Each time the battery is pushed into a toy drone, two springs must meet its contacts and carry all the craft's current. This is one of them.

Datum: the axis of its fixing screw, on top of the deck that it stands on; mm.

- Screw: 1.4 across.
- Opening in the deck: from 3.4 to 8.0 behind the screw, 5.4 wide.
- Battery contact: an upright face 7.4 behind the screw, from 2.8 to 10.3 below the deck's top. It arrives from behind, in a slot 6 wide.
- Floor: 11.6 below the deck's top.
- A 20 AWG lead, its core about 1 across, is soldered on ahead of the screw.
- Force at least 1 N; 3.6 A steady, 8.4 A at most.
- It must keep its force over hundreds of battery changes.
- 400,000 a year.

Phosphor bronze is the usual choice where one strip must both spring and conduct. This one is stamped 5 wide and 0.2 thick, so it enters the 6 mm slot with 0.5 on each side. The current has 1 mm² of section, and 0.68 beside the screw's hole.

A flat foot lies on the deck, with a 1.6 hole for the screw and a 1.2 hole for the lead 3.2 ahead of it. Behind the screw the strip bends down through the opening and leans back toward the battery. An 8.2 mm leaf runs to a second bend, whose round back touches the contact about 8.4 below the deck's top. The tip turns away, so no cut edge scrapes the brass.

The leaf is formed 8° further back than it sits, so the battery pushes it about 1.1 mm. That gives 1 to 1.5 N, to be measured. At 1.5 N the upper bend sees about 370 MPa, which calls for spring temper.

CAD program (FreeCAD, mm):

```python
"""Spring contact. Screwed on the deck; its leaf leans back against the battery. The lead is soldered into the second hole.

It is drawn as the battery holds it, with 72 degrees in the upper bend; it is formed to 64.
The screw's axis stands at x = 0, y = 15.6, and the deck's top is z = 26; the battery comes from -y."""

import math
import FreeCAD as App
import Part
from FreeCAD import Vector

SMALL_CLEAR = 1.6
CONTACT_WIDTH = 5
CONTACT_THICK = 0.2
DECK_Z = (25, 26)
TERMINAL_Y = 15.6


def polar(radius, angle, about=(0, 0)):
    return about[0] + radius * math.cos(math.radians(angle)), about[1] + radius * math.sin(math.radians(angle))


LEAF_RADIUS = 0.6
LEAF_TAIL = 4.9
LEAF_BENDS = (72, 50)
LEAF_LEGS = (9, 8.2, 1.4)
LEAD_HOLE_Y, LEAD_HOLE_D = TERMINAL_Y + 3.2, 1.2
LEAF_START = TERMINAL_Y + LEAF_TAIL


def line(*points):
    """A straight edge between two (y, z) points on the contact's -x side."""
    return Part.LineSegment(*(Vector(-CONTACT_WIDTH / 2, y, z) for y, z in points)).toShape()


def arc(*points):
    """An arc through three (y, z) points on the contact's -x side."""
    return Part.Arc(*(Vector(-CONTACT_WIDTH / 2, y, z) for y, z in points)).toShape()


def strip(start, heading, runs, radius):
    """The side view of a bent strip, from straights and (angle,) bends; its thickness lies to the left."""
    left, right, at = [], [], start
    left_start = polar(CONTACT_THICK, heading + 90, start)
    for run in runs:
        if isinstance(run, tuple):
            angle, way = run[0], math.copysign(90, run[0])
            r_right = radius + CONTACT_THICK * (angle > 0)
            r_left = radius + CONTACT_THICK * (angle < 0)
            centre = polar(r_right, heading + way, at)
            for edges, r in ((right, r_right), (left, r_left)):
                edges.append(arc(*(polar(r, heading - way + t * angle, centre) for t in (0, 0.5, 1))))
            at, heading = polar(r_right, heading - way + angle, centre), heading + angle
        else:
            end = polar(run, heading, at)
            right.append(line(at, end))
            left.append(line(*(polar(CONTACT_THICK, heading + 90, p) for p in (at, end))))
            at = end
    left_end = polar(CONTACT_THICK, heading + 90, at)
    return Part.Face(Part.Wire([*right, line(at, left_end), *reversed(left), line(left_start, start)]))


side = strip((LEAF_START, DECK_Z[1] + CONTACT_THICK), 180, (LEAF_LEGS[0], (LEAF_BENDS[0],), LEAF_LEGS[1], (LEAF_BENDS[1],), LEAF_LEGS[2]), LEAF_RADIUS)
contact = side.extrude(Vector(CONTACT_WIDTH, 0, 0))
for y, d in ((TERMINAL_Y, SMALL_CLEAR), (LEAD_HOLE_Y, LEAD_HOLE_D)):
    contact = contact.cut(Part.makeCylinder(d / 2, 2, Vector(0, y, DECK_Z[1] - 1)))

result = contact
Part.show(result)
```
